Where a robot's front track shaft passes through a sheet wall, it turns in a sealed bearing of 40 × 52 × 7 mm. This part holds the bearing's outer ring on the wall, which is only 1.9 or 3.4 mm thick and has a 49 mm hole on the shaft's axis; the bearing's face lies against the wall round that hole. A moving neighbour limits the height to 11 mm off the wall, and 80 mm across is free. If the 35 kg robot drops onto one track, the bearing may see 1.2 kN across its axis, three and a half times the weight. Grit is everywhere, and the year's need is eight.

Neither wall is thick enough to hold a 7 mm bearing, so the seat needs a ring of its own. I turn it from 6061 aluminium, 72 mm across and 10 mm high, which stays inside the 11 mm.

The seat is 51.98 mm in diameter, a 0.02 mm press fit, and 7 mm deep, exactly the bearing's width. The wall closes its open side and a 3 mm lip closes the other, so the outer ring is trapped without a retaining ring. The lip's 49 mm bore clears the inner ring. At 1.2 kN the seat sees 1,200 / (52 × 7) = 3.3 MPa.

Six M4 threads on a 62 mm circle take screws from the wall's far side. They leave 3 mm of metal to the seat and 3 mm to the rim, and no heads stand towards the moving neighbour.

The model, in build123d:

```python
"""Bearing housing."""

from functools import cache
from math import cos, hypot, radians, sin
from build123d import *

BEARING = {"6001": (12, 28, 8), "6803": (17, 26, 5), "6804": (20, 32, 7), "6904": (20, 37, 9), "7904": (20, 37, 9), "6905": (25, 42, 9), "6806": (30, 42, 7), "6808": (40, 52, 7),  # ISO 15
           "CRBT305": (30, 41, 5)}  # thin crossed-roller ring
LEAD_IN = 0.5
BEARING_PRESS = 0.02
SEAT = {size: (outside - BEARING_PRESS, width) for size, (_, outside, width) in BEARING.items()}


def circle_of(count, diameter, start=0.0, centre=(0, 0)):
    turns = [radians(start + 360 * k / count) for k in range(count)]
    return [(centre[0] + diameter / 2 * cos(t), centre[1] + diameter / 2 * sin(t)) for t in turns]


HOUSING_D, HOUSING_T, HOUSING_LIP = 72, 10, 49
HOUSING_SCREWS = circle_of(6, 62, 30)
OUT = (1, 0, 0)
AHEAD = (0, 1, 0)
UP = (0, 0, 1)
HANGING = (Align.CENTER, Align.CENTER, Align.MAX)


def facing(way, x=0.0, y=0.0, z=0.0):
    """A place whose z axis points that way."""
    return Plane((x, y, z), x_dir=AHEAD if way[0] else OUT, z_dir=way).location


def on(way, level, spots):
    """Places that point that way on a face at that level; spots give the other two coordinates."""
    axis = [abs(w) for w in way].index(1)
    return [facing(way, *spot[:axis], level, *spot[axis:]) for spot in spots]


def bore(places, d, depth):
    with Locations(*places):
        Cylinder(d / 2, depth, align=HANGING, mode=Mode.SUBTRACT)


def turned(profile, mode=Mode.ADD):
    """Revolves (radius, z) corners about z; a third number chamfers that corner."""
    with BuildSketch(Plane.XZ) as section:
        Polygon(*chamfered(profile), align=None)
    revolve(section.sketch, Axis.Z, mode=mode)


def chamfered(profile):
    points = []
    for before, (r, z, *size), after in zip([profile[-1], *profile], profile, [*profile[1:], profile[0]]):
        for near in (before, after) if size else ():
            step = size[0] / hypot(near[0] - r, near[1] - z)
            points.append((r + (near[0] - r) * step, z + (near[1] - z) * step))
        points += [] if size else [(r, z)]
    return points


def housing(bearing, d, thick, lip):
    outside, width = SEAT[bearing]
    return [(outside / 2, 0, LEAD_IN), (d / 2, 0, LEAD_IN), (d / 2, thick, LEAD_IN), (lip / 2, thick), (lip / 2, width), (outside / 2, width)]


BEARING_HOUSING = housing("6808", HOUSING_D, HOUSING_T, HOUSING_LIP)


@cache
def make_bearing_housing():
    with BuildPart() as part:
        turned(BEARING_HOUSING)
        bore(on(UP, HOUSING_T, HOUSING_SCREWS), 4, HOUSING_T)
    return part.part


result = make_bearing_housing()
```
